Under the toes of a rolling toy robot, two small wheels in the trim colour carry the front end; that makes 600,000 a year. Their 2 mm steel axle lies 6 mm above the floor and reaches 16.7 mm from the centre plane on each side. Each wheel turns in a slot between 14.1 and 18.1 mm from that plane, with 6.4 mm of room ahead of the axle. The wheels turn with the axle at about 1600 rpm when the robot rolls at 1 m/s on tables and hard floors. A leaning child can put 50 N on each, and no sharp wire end may be within reach.

The axle's height makes the wheel 12 mm across, which leaves 0.4 mm to the front of the slot. A width of 3.2 mm leaves 0.3 mm on the inside and 0.5 mm on the outside.

The bore is blind, with a 0.9 mm floor. It covers the wire's end and also sets how far the wheel is pressed on. At 1.92 mm it grips the 2 mm axle with 0.08 mm of interference, and polypropylene stretches over that without cracking.

Both faces are dished by 1 mm between the 4.4 mm hub and a 1.6 mm rim. The web left between them is 1.2 mm thick, so the moulding cools quickly and does not sink. The tread's edges are rounded by 1.1 mm.

CAD program (CadQuery, mm):

```python
"""Front wheel, with the axle along z. The outer face is at z = 0, 17.6 mm from the robot's centre plane; the bore opens toward that plane."""

import math
import cadquery as cq

FRONT_WHEEL_D, FRONT_WHEEL_W, FRONT_TREAD_R = 12, 3.2, 1.1
AXLE_D = 2
WHEEL_PRESS = 0.08
HUB_D = 4.4
HUB_FLOOR = 0.9
WEB = 1.2


def blind_bore(d, mouth, floor):
    """A hole with a lead-in, whose floor stops its shaft."""
    lead = math.copysign(0.2, floor - mouth)
    return (
        cq.Workplane("XZ")
        .polyline([(0, mouth), (d / 2 + 0.2, mouth), (d / 2, mouth + lead), (d / 2, floor), (0, floor)])
        .close()
        .revolve(360, (0, 0), (0, 1))
    )


def make_front_wheel():
    r, hub, dish = FRONT_WHEEL_D / 2, HUB_D / 2, (FRONT_WHEEL_W - WEB) / 2
    part = (
        cq.Workplane("XY")
        .circle(r)
        .extrude(FRONT_WHEEL_W)
        .edges("%CIRCLE")
        .fillet(FRONT_TREAD_R)
    )
    recess = cq.Workplane("XY").circle(r - 1.6).circle(hub).extrude(dish)
    return (
        part.cut(recess)
        .cut(recess.translate((0, 0, FRONT_WHEEL_W - dish)))
        .cut(blind_bore(AXLE_D - WHEEL_PRESS, FRONT_WHEEL_W, HUB_FLOOR))
    )


result = make_front_wheel()
```
